Fifty field robots a year need a floor under a 440 mm wide frame, to keep out mud and drain water; x runs left from mid-width, y from the frame's front end, and the rear cover starts at y 858.5. Frame screws are M4 at x ±50, ±150, y 42.5, 140, 735, 830.5, and at x ±207.5, y 170, 380, 590; track bolts M8 at x ±207.5, y 77, 105, 655, 683; M10 at x ±95, y 175, 245, 495, 595, 675. It carries sensor brackets (M4, x ±146, ±164, y 15), a lidar (M3, x ±20, y 14; 9 mm cable neck, x 0, y 14), 10 mm grommets (x ±76, y 15) and a soil sensor (M16, x 0, y 782), and clears 28 mm spouts of a floating deck that moves under 4 mm (x ±90, y 785) and chain ducts 31 x 108 mm (x 41.5, y 562; x -41.5, y 628).

The floor carries only light sensors between four rows of screws, and the track bolts only squeeze it, so 2 mm aluminium sheet is enough. It weighs 2.0 kg before the holes are cut; steel of that thickness would be nearly three times as heavy.

A flat laser-cut blank of 436 x 857 mm ends 2 mm short of the frame's sides and 1 mm short of the rear cover, with 8.5 mm corners. The cutter makes every hole in one run, which keeps this many bolt positions true to each other.

The spouts belong to a deck that must float, so their holes are 36 mm and leave 4 mm all round. The chain ducts don't move, and have 1 mm. The sensor brackets' screws come from below, so their 5.4 mm holes take pressed-in nuts. Nine 10 mm drains in three rows of three let water out along most of the length.

The model, in CadQuery:

```python
"""Belly tray. y = 0 lies 370 mm behind the frame's front end, and z = 0 is the underside."""

import cadquery as cq

SIDES = (1, -1)  # left, right
CLEAR = {3: 3.4, 4: 4.5, 5: 5.5, 6: 6.6, 8: 9, 10: 11, 12: 12.5}  # clearance holes
CLINCH = {4: (5.4, 7.9, 2), 5: (6.4, 8.7, 2), 6: (8.7, 11, 4)}  # self-clinching nuts: shank, body, height
FRAME_X, SEAM_Y, FRAME_REAR, TAIL_Y = 220, -370, 473, 490
SKIN, SKIN_R, SEAM_GAP = 1.5, 2, 0.5
RETURN_SCREWS = (-200, 10, 220)
TAIL_R = 8.5
RAIL_Y = (-338, 423)
SOCKET_SCREWS = [(y, z) for y in (-22, 22) for z in (7, 30, 53)]
TUBE = 25
TRAY_T = 2
SILL_X = FRAME_X - TUBE / 2
BEAM_X = 95
CELL_Y = (RAIL_Y[0] + SOCKET_SCREWS[-1][0], 365)  # only the second value counts here: it places the third row of frame screws
CROSS_Y = (-327.5, -230, CELL_Y[1], FRAME_REAR - TUBE / 2)
TRAY_SCREWS = (-150, -50, 50, 150)
DRAIN_D, DRAINS = 10, [(x, y) for x in (-150, 0, 150) for y in (-275, 60, 320)]
DECK_GAP = 4
SPOUT_D = 28
SPOUTS = [(s * 90, 415) for s in SIDES]
BELT_PITCH = 60
BELT_LINKS = 24
TEETH = 9
WHEEL_Y = (BELT_LINKS - TEETH) * BELT_PITCH / 4
MOUNT_Y = (-195, -125, 125, WHEEL_Y, 305)  # a track unit's bolts to the frame; one stands over the sprocket, beside the chain
LEG_Y = (-320, 340)
FOOT_BOLTS = (27, 55)
FOOT_BOLT_Y = [y + way * b for y, way in zip(LEG_Y, (1, -1)) for b in FOOT_BOLTS]
CASE_TOP = 87
CASE_X = 26
CASE_NECK_Y = (-CASE_TOP, 21)
CASE_NECK_W = 31
LIDAR_Y = -344
LIDAR_SCREW_X = 20
LIDAR_SCREW_Y = -12
SOIL_Y = 412
SOIL_NECK = 16
SONAR_Y = -355
SONAR_SCREWS, SONAR_LEAD_X, GROMMET = (146, 164), 76, (7, 10, 14)

MOUNTS = [(s * BEAM_X, y) for s in SIDES for y in MOUNT_Y]
TRAY_HOLES = [(x, y) for y in CROSS_Y for x in TRAY_SCREWS]
SONAR_NUTS = [(s * x, SONAR_Y) for s in SIDES for x in SONAR_SCREWS]
GROMMETS = [(s * SONAR_LEAD_X, SONAR_Y) for s in SIDES]

front, rear = SEAM_Y + SEAM_GAP, TAIL_Y - SKIN - 1

# for the chain cases' necks
necks = (
    cq.Workplane("XY")
    .pushPoints([(s * (CASE_X + CASE_NECK_W / 2), WHEEL_Y + s * sum(CASE_NECK_Y) / 2) for s in SIDES])
    .rect(CASE_NECK_W + 2, CASE_NECK_Y[1] - CASE_NECK_Y[0] + 2)
    .extrude(TRAY_T)
    .edges("|Z")
    .fillet(1.5)
)

tray = (
    cq.Workplane("XY", origin=(0, (front + rear) / 2, 0))
    .rect(2 * (FRAME_X - SKIN_R), rear - front)
    .extrude(TRAY_T)
    .edges("|Z")
    .fillet(TAIL_R)
    .faces(">Z")
    .workplane(origin=(0, 0, 0))
    .pushPoints(TRAY_HOLES + [(s * SILL_X, y) for s in SIDES for y in RETURN_SCREWS])
    .hole(CLEAR[4])
    .pushPoints([(s * SILL_X, y) for s in SIDES for y in FOOT_BOLT_Y])
    .hole(CLEAR[8])
    .pushPoints(MOUNTS)
    .hole(CLEAR[10])
    .pushPoints(SONAR_NUTS)
    .hole(CLINCH[4][0])
    .pushPoints(GROMMETS + [(0, LIDAR_Y + LIDAR_SCREW_Y)])
    .hole(GROMMET[1])
    .pushPoints([(s * LIDAR_SCREW_X, LIDAR_Y + LIDAR_SCREW_Y) for s in SIDES])
    .hole(CLEAR[3])
    .pushPoints([(0, SOIL_Y)])
    .hole(SOIL_NECK + 0.5)
    .pushPoints(DRAINS)
    .hole(DRAIN_D)
    .pushPoints(SPOUTS)
    .hole(SPOUT_D + 2 * DECK_GAP)
    .cut(necks)
)

result = tray
```
